A robot lifts plastic containers from inside by two opposite jaws. Design the jaw; 800 a year.

Datum: the container's middle plane and the top of its rim. With the jaws fully spread, the moving yoke's outer face stands at 207 mm. It has two M8 threads 60 mm above the rim, 25 mm to each side of centre. Its posts leave 142 mm between them. Two 16 mm rods in the yoke, 84 mm to each side of centre, lie on the rim. The container's end wall has its inner face at 132.5 mm. The wall has a slot 90 mm wide, from 32 to 52 mm below the rim.

The yoke travels 30 mm inward, so that the jaw can enter, then pushes outward with up to 290 N. The spread position should leave a few millimetres of stroke to spare. A full container weighs 20 kg; count on twice its weight, shared by two jaws. Thousands of grips a day.

The jaw has to start outside the container, cross the rim and reach out again through the slot. That gives a hooked profile of constant width, milled from a block of 7075-T6, then tumbled and anodised against wear.

It is 72 mm wide, so it enters the 90 mm slot with 9 mm each side. The finger's face stands at 136 mm when spread, 3.5 mm past the wall, which is the spare stroke. The toe reaches 20 mm further. Drawn in by 30 mm, its tip is at 126 mm and passes the wall with 6.5 mm to spare.

The toe's top lies 34 mm below the rim, 2 mm under the slot's edge. Its lower corner is bevelled 8 mm to find the slot.

The cutter leaves a round of 4.5 mm where toe and finger meet. In front of the finger's face it would meet the slot's edge 0.8 mm before the face meets the wall, and would hold the wall up to 4.5 mm off once the toe takes the weight. So a groove in the finger's foot, 5 mm deep and 10 mm high, takes this round, and the toe's top is flat right up to the face.

The arm's underside lies 5 mm above the rim, and its corner with the finger has a radius of 4.5 mm. With the underside level with the rim, this corner would meet the rim's inner edge, unless that is rounded as much, up to 4.5 mm before the finger's face meets the wall. At 5 mm the round ends 0.5 mm above the rim, and only the yoke's rods lie on it.

Arm, finger and back plate are 12 mm thick, and the finger 7 mm at its groove. The 196 N load on about 71 mm gives 8 MPa in the arm, and at most 10 MPa at the groove, were it to hang on the toe's tip. The 290 N grip, up to 84 mm below the screws, gives at most 19 MPa across their holes, so strength is ample. Two 9 mm holes take the M8 screws.

The model, in OpenSCAD:

```openscad
// Gripper jaw. X points outward from the container's middle plane, Y up, with the top of the rim at Y = -109, and Z across the jaw from its centre.

$fn = 96;
eps = 0.5;

RIM_REST = 16;
RIM_REST_AT = [84, -101];
// the fingers spread against a container's inside with stroke to spare, their toes in its grip slots
CONTAINER = 265;
JAW_SPARE = 3.5;
TOE = 20;
FINGER_AT = CONTAINER / 2 + JAW_SPARE;
JAW_SOLE = RIM_REST_AT[1] - RIM_REST / 2 + 5;  // the sole lies above the rim, so that its corner's round clears the rim's edge
JAW_HALF = 36;
TOE_TIP = FINGER_AT + TOE;
TOE_TOP = -143;

YOKE_FACE = 207;
WALL = 12;
SCREW_CLEAR = 9;  // M8
JAW_HOLES = [[-49, -25], [-49, 25]];  // yoke screws, [y, z]

// a groove in the finger's foot takes the round at the toe
THROAT = [
    [FINGER_AT - 5, TOE_TOP, 4.5],
    [TOE_TIP - 3, TOE_TOP, 4.5],
    [TOE_TIP - 3, JAW_SOLE, 4.5],
    [FINGER_AT, JAW_SOLE, 4.5],
    [FINGER_AT, TOE_TOP + 10],
    [FINGER_AT - 5, TOE_TOP + 10, 4.5]
];

GRIPPER_JAW = [
    [YOKE_FACE, -32],
    [YOKE_FACE, JAW_SOLE + WALL, 11],
    [FINGER_AT - WALL, JAW_SOLE + WALL, 6],
    [FINGER_AT - WALL, TOE_TOP - 12],
    [TOE_TIP - 8, TOE_TOP - 12],
    [TOE_TIP, TOE_TOP - 4],
    [TOE_TIP, TOE_TOP, 2],
    [FINGER_AT, TOE_TOP, 11],
    [FINGER_AT, JAW_SOLE, 11],
    [YOKE_FACE + WALL, JAW_SOLE, 8],
    [YOKE_FACE + WALL, -32]
];

function xy(c) = [c[0], c[1]];
function unit(v) = v / norm(v);

// The arc that rounds a square corner p between its neighbours.
function arc(before, p, after, r, steps) =
    let (a = unit(before - p), b = unit(after - p))
    [for (i = [0 : steps])
        let (t = 90 * i / steps)
        p + r * (1 - sin(t)) * a + r * (1 - cos(t)) * b];

// A polygon through corners [x, y] or [x, y, radius]; rounded corners are square.
module outline(corners) {
    n = len(corners);
    polygon([
        for (i = [0 : n - 1])
            let (c = corners[i])
            each len(c) > 2
                ? arc(xy(corners[(i + n - 1) % n]), xy(c), xy(corners[(i + 1) % n]), c[2], $fn / 4)
                : [c]
    ]);
}

difference() {
    translate([0, 0, -JAW_HALF])
        linear_extrude(2 * JAW_HALF)
            difference() {
                outline(GRIPPER_JAW);
                outline(THROAT);
            }

    for (at = JAW_HOLES)
        translate([YOKE_FACE - eps, at[0], at[1]])
            rotate([0, 90, 0])
                cylinder(d = SCREW_CLEAR, h = WALL + 2 * eps);
}
```
